- Closes the gate through which a flat cable enters a connector box.
- Gate: 5.4 mm high, 18.5 mm from the box's back to its lid, through an end wall 5 mm thick. It is open on the lid's side, so that the cable can be laid in sideways.
- Cable: 10.4 × 1.3 mm, lying flat on the gate's floor within the first 11 mm from the back.
- The lid closes the fourth side and is screwed on last.
- Keeps out dust only; the machine stands in a dry room.
- Must come out and go back when the cable is replaced.
- 300 boxes a year, one each.

The seal has to follow the cable in from the side, so it is a loose block that the lid traps, with no adhesive. EPDM sheet 3 mm thick stands well within the 5 mm wall.

Its outline is 6.0 × 20.6 mm for a gate of 5.4 × 18.5 mm, a squeeze of about a tenth in each direction once the lid is down. One long edge is stepped back by 1.6 mm over the part nearest the box's back, where the cable lies. That leaves 4.4 mm of rubber for the 4.1 mm above the cable, so it presses the jacket lightly onto the floor. The remaining length reaches the floor itself and closes the gate beside the cable.

An open step, instead of a closed slot, means the seal never has to be threaded over the connectors. It is laser-cut from sheet.

The part in OpenSCAD (millimetres):

```openscad
// Box seal.

$fn = 96;

BOX_SEAL_T = 3;
SQUEEZE = 0.1;  // of the seal's free height and length, in the gate
CABLE_T = 1.3;
GRIP_W = 11;
BOX_W = 21;
BOX_BACK = 2.5;
GATE_H = 5.4;

// A rectangle between two x and two y.
module span(x0, x1, y0, y1) {
    translate([min(x0, x1), min(y0, y1)])
        square([abs(x1 - x0), abs(y1 - y0)]);
}

function unsqueezed(size) = round(size / (1 - SQUEEZE) * 10) / 10;

// Origin: the middle of the gate; +Y is toward the box's back, where the cable lies.
module box_seal_outline() {
    deep = BOX_W - BOX_BACK;
    difference() {
        square([unsqueezed(GATE_H), unsqueezed(deep)], center = true);
        span(-GATE_H, CABLE_T - GATE_H / 2, deep / 2 - GRIP_W, deep);
    }
}

linear_extrude(height = BOX_SEAL_T)
    box_seal_outline();
```
